The lid of a desk socket turns on this part at its left end, and two torsion springs sit round it; 30,000 are made a year. Along its axis, from the left support's outer face, the supports lie at 0 to 6 mm and 150.8 to 156.8 mm with 6.1 mm bores, the lid's cheek at 6.3 to 7.8 mm with the same bore turns 45° on it, and the springs, 7 mm inside, lie at 18 to 59 and 102 to 143 mm, each pressing sideways with about 40 N. It goes in from the left after the supports, cheek and springs are in place, must not wander out, and has free room to −9 mm on the left and 165 mm on the right.

A plain 6 mm shaft of free-cutting steel, cut from bright bar, runs in the 6.1 mm bores without grinding. It is tumbled and zinc plated.

Taking each spring's 40 N at the middle of its coil, the bending moment over the 145 mm span is about 1,300 N mm. With a section modulus of 21 mm³ that is some 60 MPa, which mild bar carries easily.

It enters from the left, and its leading end must pass every bore. Two grooves, 4 mm in diameter and 0.75 mm wide, take E-clips on either side of the right support and hold it both ways. Both grooves are then at one end of the bar. The length is 160 mm, which leaves about 2 mm of metal beyond the outer groove. Chamfers of 0.4 mm lead it through the springs and bores.

The model, in CadQuery:

```python
"""Shaft. Along z, which points right; the left support's outer face is at z = -100.75."""

import cadquery as cq

SHAFT_D = 6
SHAFT_END = 101
SHAFT_CHAMFER = 0.4
LUG_T = 6
INNER_LUG_X, SHAFT_TIP = 53, 59  # the middle of the right support, and the shaft's right end
E_GROOVE = 4
GROOVE_W = 0.75
GROOVE_XS = [INNER_LUG_X + side * (LUG_T + 1) / 2 for side in (-1, 1)]


def ring(outer, bore, high):
    return cq.Workplane("XY").circle(outer / 2).circle(bore / 2).extrude(high)


shaft = (
    cq.Workplane("XY", origin=(0, 0, -SHAFT_END))
    .circle(SHAFT_D / 2)
    .extrude(SHAFT_END + SHAFT_TIP)
    .edges("%CIRCLE")
    .chamfer(SHAFT_CHAMFER)
)
for x in GROOVE_XS:
    shaft = shaft.cut(ring(2 * SHAFT_D, E_GROOVE, GROOVE_W).translate((0, 0, x - GROOVE_W / 2)))

result = shaft
```
